- The rotor cup of a generator, carried on the end of a small engine's crankshaft. It holds the magnets round a fixed stator.
- Datum: the large end of the crankshaft's taper, 12 mm across. Outward, the taper falls 1:5 over 11.5 mm, then comes an M8 thread with washer and nut. A key 3 × 3 × 8 mm is centred 5 mm outward, its top 6.8 mm from the axis.
- Inward: stator 80 mm across, from 7 to 27 mm, its windings 4 mm longer at each end. Magnet ring: 88.94 mm outside, 22 mm long, 170 g, from 6 to 28 mm, glued in.
- Speed 11,000 rpm; torque 2.4 N m, peak 5.
- Room: radius 50 mm.
- The windings need air.
- 100 a year.

At 11,000 rpm the magnets want to leave. Even if their own steel ring held nothing, they would pull the rim with 0.17 × 0.0425 × 1,152² / 2π = 1.5 kN. Over a wall 1.5 mm thick and 24 mm long that is 42 MPa, and the rim's own weight adds 8. In 7075-T6 this leaves a wide margin for overspeed, so the rim can stay thin at 92 mm outside.

Taper, rim and magnet seat must run true to each other, so the drum is turned. A step in the bore stops the magnets at the stator's height.

The hub is 20 mm across and reaches 1.5 mm past the shaft's taper, so that the nut can draw it tight before the washer meets the shaft. The keyway leaves 3 mm of hub above it. The end wall is 3 mm thick. Six 18 mm holes in it let air to the windings, with 10 mm spokes between them.

The model, in CadQuery:

```python
"""Generator drum."""

import cadquery as cq

LEAD_IN = 0.4
CRANK_D = 12
CRANK_TAPER = 1 / 5
DRUM_D, DRUM_BORE, DRUM_FROM, DRUM_TO, DRUM_END, DRUM_HUB = 92, 89, -84, -51, 3, (20, 10)
GENERATOR_STACK = 20
GENERATOR_AT = -54
DRUM_VENTS, DRUM_VENTS_AT, DRUM_VENT_D = 6, 28, 18
KEY = (3, 8)
KEYWAY = 7


def spin(profile):
    """Revolves a profile of (diameter, z) about z."""
    return (
        cq.Workplane("XZ")
        .polyline([(d / 2, z) for d, z in profile])
        .close()
        .revolve(360, (0, 0), (0, 1))
    )


DRUM_L = DRUM_TO - DRUM_FROM
DRUM_SEAT = GENERATOR_AT - GENERATOR_STACK - 1 - DRUM_FROM


def make_generator_drum():
    """From the end wall's outer face, with z toward the engine: the taper's large end lies at z = 3. The nut draws it on the crankshaft's taper.
    DRUM_FROM, DRUM_TO and GENERATOR_AT count along the crankshaft from the crank's centre, which puts the taper's large end at -81."""
    (hub, long), c = DRUM_HUB, LEAD_IN
    drum = spin([
        (CRANK_D - CRANK_TAPER * (long + DRUM_END), -long),
        (hub - 2 * c, -long),
        (hub, c - long),
        (hub, 0),
        (DRUM_D - 3, 0),
        (DRUM_D, 1.5),
        (DRUM_D, DRUM_L),
        (DRUM_BORE + 2 * c, DRUM_L),
        (DRUM_BORE, DRUM_L - c),
        (DRUM_BORE, DRUM_SEAT),
        (DRUM_BORE - 3, DRUM_SEAT),
        (DRUM_BORE - 3, DRUM_END),
        (CRANK_D, DRUM_END),
    ])
    keyway = cq.Workplane("XY", origin=(0, 0, -long)).box(
        KEYWAY, KEY[0], long + DRUM_END, centered=(False, True, False)
    )
    vents = (
        cq.Workplane("XY")
        .polarArray(DRUM_VENTS_AT, 0, 360, DRUM_VENTS)
        .circle(DRUM_VENT_D / 2)
        .extrude(DRUM_END)
    )
    return drum.cut(keyway).cut(vents)


result = make_generator_drum()
```
